Staff must be able to open the back of a robot's right forearm to reach its servos and finger lines. Design the cover, five a year.

Distances run down from the elbow axis, and back from the forearm's middle plane. The front shell's edge lies 4 back. Its closed collar ends 66 down, and the forearm ends at 302. At the edge the shell's outside is 53 toward the body and 44 away from it at 95 down, 37 and 44 at 176, 29 and 29 at 302.

Pilot holes for 2.9 mm screws, facing back:
- 80 down, 33 outward, face 4.5 back
- 160 down, 25 inward, face 5 in front
- 277 down, on the centre, face 24 back

At 165 down the shell has a pad, 36 inward and 0.5 back, for a 2.2 mm screw from the body's side. Pulleys and leads reach 36 back between 80 and 130 down.

The cover is a curved skin with screw pillars at three different depths, wanted five times a year. Sintered PA12 makes it in one piece.

The wall is 2 mm and continues the shell's outline, so the two close to one limb. It bulges to 44 mm at the back near the servos, which clears the pulleys and leads, and narrows to 30 at the wrist. I leave 0.2 mm to the shell along the edge and under the collar, so that printed edges do not bind.

Pillars of 9.6 mm reach in to the three faces. Each is counterbored until 3.5 mm is left under the screw's head, so one short screw serves all three, and the driver is guided down the hole. The long seam on the body's side could still gape between them. A small tab there reaches behind the shell's pad and takes the 2.2 mm screw. Two shallow grooves run across the outside.

CAD program (FreeCAD, mm):

```python
"""Forearm cover right."""

import math
import FreeCAD as App
import Part
from FreeCAD import Vector


def sin(degrees):
    return math.sin(math.radians(degrees))


def cos(degrees):
    return math.cos(math.radians(degrees))


def both(half):
    return (-half, half)


COVER_WALL = 2
FOREARM = [(-63, -55, 39, -35, 38), (-95, -53, 44, -43, 43), (-132, -47, 47, -44, 44), (-176, -37, 44, -42, 42), (-228, -29, 37, -39, 39), (-275, -29, 32, -33, 33), (-302, -29, 29, -30, 30)]
WRIST_Z = FOREARM[-1][0]
FOREARM_SPLIT, TAPE_SEAMS = 4, (-137, -226)
SEAM_SCREW, SEAM_PAD, SEAM_TAB = (0.5, -165), (-40.5, -36), 4.5  # y, z of the screw that closes the inner seam; x of its pad; the cover's tab behind it
PILOT = {2.2: 1.7, 2.9: 2.3, 3.5: 2.7, 4.2: 3.3}  # holes for thread-forming screws
BED_HIGH, BED_LOW = 4.5, -5
COVER_SCREWS = [(33, BED_HIGH, -80), (-25, BED_LOW, -160)]
WRIST_SCREW_Z = -277
WRIST_BOSS_Y = 24


def slab(x, y, z):
    """A box between three pairs of coordinates."""
    (x0, x1), (y0, y1), (z0, z1) = sorted(x), sorted(y), sorted(z)
    return Part.makeBox(x1 - x0, y1 - y0, z1 - z0, Vector(x0, y0, z0))


def rod(d, start, end):
    start, end = Vector(*start), Vector(*end)
    return Part.makeCylinder(d / 2, (end - start).Length, start, end - start)


def sunk(d, level, face, out, x, z):
    """Clearance hole for a screw whose head seats at level: through to face, and counterbored up to out."""
    hole = rod(d + 0.4, (x, face, z), (x, level, z))
    head = rod(2 * d + 0.8, (x, level, z), (x, out, z))
    return hole.fuse(head)


def between(rows, at):
    """The row at that first value, on curves through the given rows that never overshoot them."""
    rows = sorted(rows)
    k = max(0, min(sum(r[0] <= at for r in rows) - 1, len(rows) - 2))
    rate = lambda i, j: (rows[i + 1][j] - rows[i][j]) / (rows[i + 1][0] - rows[i][0])

    def slope(i, j):
        p, q = rate(max(i - 1, 0), j), rate(min(i, len(rows) - 2), j)
        return 2 * p * q / (p + q) if p * q > 0 else 0

    h = rows[k + 1][0] - rows[k][0]
    t = (at - rows[k][0]) / h
    return (at, *((1 + 2 * t) * (1 - t) ** 2 * rows[k][j] + t * (1 - t) ** 2 * h * slope(k, j) + t * t * (3 - 2 * t) * rows[k + 1][j] + t * t * (t - 1) * h * slope(k + 1, j) for j in range(1, len(rows[0]))))


def steps(a, b, count):
    return [a + (b - a) * k / count for k in range(count + 1)]


def oval(a, b, n, degrees):
    """A point of an oval with half axes a and b. n: 2 is an ellipse, 3 is full."""
    r = (abs(cos(degrees)) ** n + abs(sin(degrees)) ** n) ** (-1 / n)
    return a * r * cos(degrees), b * r * sin(degrees)


def closed_curve(points):
    spline = Part.BSplineCurve()
    spline.interpolate(Points=points, PeriodicFlag=True, Parameters=[float(k) for k in range(len(points) + 1)])
    return spline.toShape()


def forearm_outline(row, wall):
    z, x0, x1, y0, y1 = row
    ring = [oval((x1 - x0) / 2 - wall, (y1 - y0) / 2 - wall, 2.4, a) for a in steps(90, 450, 20)[:-1]]
    return Part.Wire([closed_curve([Vector((x0 + x1) / 2 + x, (y0 + y1) / 2 + y, z) for x, y in ring])])


def forearm_body(wall=0):
    outlines = [forearm_outline(between(FOREARM, z), wall) for z in steps(FOREARM[0][0], WRIST_Z, 14)]
    return Part.makeLoft(outlines, True, False, False, 8)


def forearm_skin():
    skin = forearm_body().cut(forearm_body(COVER_WALL))
    for z in TAPE_SEAMS:
        outer, inner = (Part.Face(forearm_outline(between(FOREARM, z), wall)) for wall in (-2, 0.5))
        outer.translate(Vector(0, 0, -0.4))
        inner.translate(Vector(0, 0, -0.4))
        groove = outer.extrude(Vector(0, 0, 0.8)).cut(inner.extrude(Vector(0, 0, 0.8)))
        skin = skin.cut(groove)
    return skin


def make_forearm_cover_left():
    cover = forearm_skin().common(slab(both(70), (FOREARM_SPLIT + 0.2, 60), (-320, FOREARM[0][0] - 3.2)))
    body = forearm_body(0.8)

    # Round pillars that grow from the inside of the shell, trimmed to its body
    for x, level, z in COVER_SCREWS + [(0, WRIST_BOSS_Y, WRIST_SCREW_Z)]:
        pillar = rod(9.6, (x, level, z), (x, 60, z)).common(body)
        cover = cover.fuse(pillar)
        cover = cover.cut(sunk(2.9, level + 3.5, level, 60, x, z))

    tab, width = (SEAM_PAD[1], SEAM_PAD[1] + SEAM_TAB), [SEAM_SCREW[1] + z for z in both(3)]
    root = slab((-60, tab[1]), (FOREARM_SPLIT + 0.5, FOREARM_SPLIT + 4), width).common(body)
    hook = root.fuse(slab(tab, (SEAM_SCREW[0] - 3, FOREARM_SPLIT + 1), width)).removeSplitter()
    cover = cover.fuse(hook)
    return cover.cut(rod(PILOT[2.2], (tab[0], *SEAM_SCREW), (tab[1], *SEAM_SCREW)))


part = make_forearm_cover_left()

result = part.mirror(Vector(0, 0, 0), Vector(1, 0, 0))
Part.show(result)
```
